At the end of its travel a wide drawer is caught by a small wooden catch on the inner face of its back, and this back must take the 300 N jerk. Heights are from the frame that the drawer runs over, widths from the drawer's centre line. The drawer's sides stand 949.5 mm apart, each with a housing 5.5 mm deep and 12.2 mm wide; the 6 mm bottom has its underside at height 16, and a guide channel 45 mm wide passes through below it, from 3 to 16. The catch turns on a 4.2 mm screw at height 144.5, and its tip must stand free above the back. A fixed block with its underside at 169 passes overhead, and the drawer's rear can rise 2.5 mm. 600 are needed a year.

The back works as a beam between the drawer's sides, loaded in the middle. In 12 mm maple, which fills the housings, 300 N gives 300 x 950/4 / 3,340 mm³ = 21 MPa at the notched middle, without counting any help from the bottom. It is strong enough, but it is springy: on the same count its middle gives 300 x 950³ / (48 x 12,600 MPa x 22,800 mm⁴) = 19 mm.

The top edge is at 164.5 mm. That passes 4.5 mm under the block, or 2 mm when the drawer's rear rises, and leaves the catch's tip free. The lower edge is 3 mm above the frame.

The piece is 960.5 mm long, to the floors of both housings. A groove 6.2 mm high and 5.5 mm deep takes the bottom, and a notch 52 mm wide gives the channel 3.5 mm a side. A 3 mm hole is the screw's pilot.

The part in CadQuery (millimetres):

```python
"""Deep back."""

import cadquery as cq

CASE_W = 1014
DEEP = 200
FIT = 0.2                                               # room for glue in housings and grooves
BOARD = 19
STRIP_T = 2
INNER = CASE_W / 2 - BOARD
BUTTON_SCREW_PILOT = 3
BOX_T = 12
PLAY, BACK_DROP = 2.5, 12                               # round the box; the back passes under the stop block
BOTTOM_T, BOTTOM_Z, GROOVE = 6, 16, 5.5
CHANNEL_Z = 3
MORTISE_W, SMALL_R = 52, 2.5                            # for the channel, in front and back
BUTTON_ARM = 32
BOX_X = INNER - PLAY / 2
FROM_FOOT = (True, False)


def box_top(pitch):
    return pitch - BOARD - STRIP_T - PLAY


def button_height(pitch):
    return box_top(pitch) - BUTTON_ARM


pitch = DEEP

mortise = (
    cq.Workplane("XZ")
    .rect(MORTISE_W, 2 * BOTTOM_Z)
    .extrude(BOX_T)
    .edges("|Y")
    .fillet(SMALL_R)
)
pilot = (
    cq.Workplane("XZ")
    .center(0, button_height(pitch))
    .circle(BUTTON_SCREW_PILOT / 2)
    .extrude(BOX_T)
)
groove = (
    cq.Workplane("XZ", origin=(0, -BOX_T, 0))
    .center(0, BOTTOM_Z)
    .rect(CASE_W, BOTTOM_T + FIT, centered=FROM_FOOT)
    .extrude(-GROOVE)
)

back = (
    cq.Workplane("XZ")
    .center(0, CHANNEL_Z)
    .rect(2 * (BOX_X - BOX_T + GROOVE), box_top(pitch) - BACK_DROP - CHANNEL_Z, centered=FROM_FOOT)
    .extrude(BOX_T)
    .cut(mortise)
    .cut(pilot)
    .cut(groove)
)

result = back
```
